Our inspection robot hangs from a power line on grooved wheels. This jaw rises under the line, presses a roller to it, then two brake pads.

Origin: the jaw's underside, below the line's axis; x along the line, y sideways, z up.
- Lead-screw nut, 10 mm, with a 14 x 2 mm flange underneath, at (0, 16). It pushes up with as much as 800 N, when its motor stalls on the line.
- Two 12 mm guide pins, pressed in at (±24, 16).
- Roller, 18 x 8 mm, in a sprung yoke of 45 x 14 mm with 5 mm corners, centred on the origin. It sinks 2.5 mm. Its 4 x 18 mm pin lies along y at z = 12 and must limit the yoke's rise.
- Two springs at (±16.5, 0), standing at z = 2.
- Two pads, 20 x 18 mm, at (±34, 0), undersides at z = 16.
- A side plate at y = 29.

It works in rain. Ten a year.

The push comes 16 mm beside the line, so the jaw must pass 800 N × 16 mm = 12.8 N m to its guide pins. I give them the full 16 mm of thickness to be pressed into.

It is 6061, milled from a block on a carrier and turned over; ten a year justify no tool. In plan it is a 90 x 20 mm limb under the line with a 70 mm wide back, which ends at y = 27, 2 mm short of the plate.

The yoke's pocket is 45.2 x 14.2 mm with 4.5 mm corners, over a 2 mm floor that carries the springs. A window of 16 x 8.6 mm goes through that floor, because the sunk roller comes within 0.5 mm of the underside. It also drains the pocket.

A 7 mm hole from the side takes the roller's pin. Its top, at z = 14, stops the pin's ends from rising; its bottom leaves them 0.5 mm at full travel. The nut's flange sits flush in a 15 mm recess.

The part in FreeCAD (millimetres):

```python
"""Clamp jaw. Raised until its roller touches, it keeps the line in the wheel's groove and gives the wheel grip; raised further, the roller gives way and the pads brake."""

import FreeCAD as App
import Part
from FreeCAD import Vector
import math

LEAD_IN = 0.5
FLOAT = 0.1
DOWEL_D = 4
FRAME_Y = 29
CLAMP_Y = 16
CLAMP_GUIDE_X = 24
CLAMP_NUT_D = 10
JAW_T = 16
PAD_T = 3
JAW_BACK_L = 70
JAW_L = 90
ROLLER_D = 18
ROLLER_W = 8
ROLLER_PROUD = 2
ROLLER_Z = JAW_T + PAD_T + ROLLER_PROUD - ROLLER_D / 2
YOKE_L = 45
YOKE_W = 14
YOKE_FLOOR = 2
YOKE_STOP_D = 7
GUIDE_D = 12
Y, Z = Vector(0, 1, 0), Vector(0, 0, 1)


def drilled(d, depth, place, way=Z):
    """A bore that starts at place and goes into the part along way."""
    return Part.makeCylinder(d / 2, depth, place, way)


def seat(d, depth, place, way=Z):
    """A bore that fits, with its lead-in."""
    lead_in = Part.makeCone(d / 2 + LEAD_IN, d / 2, LEAD_IN, place, way)
    return drilled(d, depth, place, way).fuse(lead_in)


def outline(z, corners):
    """A face at height z through corners (x, y, radius), each one rounded."""
    points = [Vector(c[0], c[1], z) for c in corners]
    arcs = []
    for i, p in enumerate(points):
        radius = corners[i][2]
        a = (points[i - 1] - p).normalize()
        b = (points[(i + 1) % len(points)] - p).normalize()
        half_angle = a.getAngle(b) / 2
        setback = radius / math.tan(half_angle)
        middle = (a + b).normalize() * (radius / math.sin(half_angle) - radius)
        arcs.append((p + a * setback, p + middle, p + b * setback))
    edges = []
    for i, arc in enumerate(arcs):
        edges.append(Part.Arc(*arc).toShape())
        edges.append(Part.LineSegment(arc[2], arcs[(i + 1) % len(arcs)][0]).toShape())
    return Part.Face(Part.Wire(edges))


def mirrored(half):
    """The corners of an outline that is symmetric about x = 0, from those of its right half."""
    return half + [(-c[0], *c[1:]) for c in half[::-1]]


def jaw(length):
    """Its underside is z = 0; the pad lies along y = 0, under the line."""
    piece = outline(0, mirrored([(length / 2, -10, 3), (length / 2, 10, 3), (JAW_BACK_L / 2, 10, 5), (JAW_BACK_L / 2, FRAME_Y - 2, 5)])).extrude(Z * JAW_T)
    piece = piece.cut(drilled(CLAMP_NUT_D, JAW_T, Vector(0, CLAMP_Y, 0)))
    piece = piece.cut(drilled(CLAMP_NUT_D + 5, 2, Vector(0, CLAMP_Y, 0)))
    for s in (-1, 1):
        piece = piece.cut(seat(GUIDE_D, JAW_T, Vector(s * CLAMP_GUIDE_X, CLAMP_Y, 0)))
    return piece


def roller_window(half_length):
    half = ROLLER_W / 2 + 0.3
    return outline(0, mirrored([(half_length, -half, 2.2), (half_length, half, 2.2)])).extrude(Z * JAW_T)


x, y = YOKE_L / 2 + FLOAT, YOKE_W / 2 + FLOAT
piece = jaw(JAW_L)
piece = piece.cut(outline(YOKE_FLOOR, mirrored([(x, -y, 4.5), (x, y, 4.5)])).extrude(Z * JAW_T))
piece = piece.cut(roller_window(ROLLER_D / 2 - 1))  # it also drains the pocket
stop = Vector(0, -10, ROLLER_Z + (DOWEL_D - YOKE_STOP_D) / 2)
piece = piece.cut(drilled(YOKE_STOP_D, CLAMP_Y + 10, stop, Y))  # the ends of the roller's pin rise against the top of this hole

result = piece.removeSplitter()
Part.show(result)
```
